A servo turns a fork in a robot's head. The fork's weight and any push on it must go into a bearing instead of the servo's own shaft; this part makes that possible. Distances run outward from the servo horn's face.

- Horn: 20.5 mm across, four M2 threads on a 16 mm circle.
- Bearing: 20 x 32 x 7 mm, between 2 and 9. Its outer ring is held in a housing whose shoulder has a 29 mm bore.
- A loose spacer ring, 23 mm outside, fills 9 to 12.5.
- Fork arm: 3 mm thick from 12.5, with a 7 mm centre hole and four 2.4 mm holes on the 16 mm circle. It must be centred during assembly.
- Loads: up to 100 N in any direction, and 1.5 N m of drive.
- Two per robot, 40 a year.

Horn, bearing and arm lie in a row, so one set of long M2 screws can clamp them all. The part is a flanged journal, turned from 6061 bar, with its four 2.4 mm holes drilled in a jig.

The flange is 2 mm thick and 23 mm across. It fills the space between horn and bearing and bears only on the inner ring, well inside the housing's 29 mm shoulder. The journal is a close slide in the 20 mm bearing.

Overall it is 12.3 mm long, 0.2 less than the distance to the arm. The screws therefore press arm, spacer, inner ring and flange together, and the ring is held both ways without a nut. A general tolerance of ±0.2 mm on the length could use up that gap, and the bearing itself may be 0.12 mm narrow. So the journal, from the flange's bearing face to its end, is turned to 10.3 +0/-0.1 mm, and the spacer must be no shorter than 3.5 mm. At worst 7 - 0.12 + 3.5 - 10.3 = 0.08 mm then remains.

The 7 mm bore matches the arm's centre hole; a setting pin through both centres the arm while the screws are tightened. At 1.5 N m, each screw's share is 1.5 / (4 · 0.008) = 47 N.

The part in FreeCAD (millimetres):

```python
"""Trunnion. The horn screws clamp arm, spacer, inner ring and its flange to the horn. A setting pin in its bore centres the arm meanwhile."""

import FreeCAD as App
import Part
from FreeCAD import Vector
from math import cos, radians, sin

CLEAR = {2: 2.4, 2.5: 2.9, 3: 3.4, 4: 4.5, 5: 5.5}
LEAD_IN = 0.5
SERVO = dict(w=28.5, l=46.5, h=34, nose=11.25, horn_d=20.5, horn_h=2, horn_pcd=16, m=2.5, tap=6, front=[(x, y) for x in (-11, 11) for y in (-8, 32)], side=[(y, z) for y in (4, 28) for z in (-11, -23)])
HORN_ARM = 60.5
CRADLE_SERVO_FACE = 46
TRUNNION_D = 20
TRUNNION_W = 7
TRUNNION_RING_D = 23
TRUNNION_FLANGE_T = 2
TRUNNION_SHORT = 0.2
HORN_LUG_FACE = CRADLE_SERVO_FACE + SERVO["horn_h"] + TRUNNION_FLANGE_T + TRUNNION_W
PIN_PILOT_D = 7


def polar(radius, angle):
    return radius * cos(radians(angle)), radius * sin(radians(angle))


def circle_of(diameter, count=4, start=45):
    return [polar(diameter / 2, start + 360 * k / count) for k in range(count)]


TRUNNION_SPACER_L = HORN_ARM - HORN_LUG_FACE
TRUNNION_L = TRUNNION_FLANGE_T + TRUNNION_W + TRUNNION_SPACER_L - TRUNNION_SHORT

flange = Part.makeCylinder(TRUNNION_RING_D / 2, TRUNNION_FLANGE_T)
barrel = Part.makeCylinder(TRUNNION_D / 2, TRUNNION_L - LEAD_IN)
lead_in = Part.makeCone(TRUNNION_D / 2, TRUNNION_D / 2 - LEAD_IN, LEAD_IN, Vector(0, 0, TRUNNION_L - LEAD_IN))
trunnion = flange.multiFuse([barrel, lead_in]).removeSplitter()

trunnion = trunnion.cut(Part.makeCylinder(PIN_PILOT_D / 2, TRUNNION_L + 2, Vector(0, 0, -1)))
for x, y in circle_of(SERVO["horn_pcd"]):
    trunnion = trunnion.cut(Part.makeCylinder(CLEAR[2] / 2, TRUNNION_L + 2, Vector(x, y, -1)))

result = trunnion
Part.show(result)
```
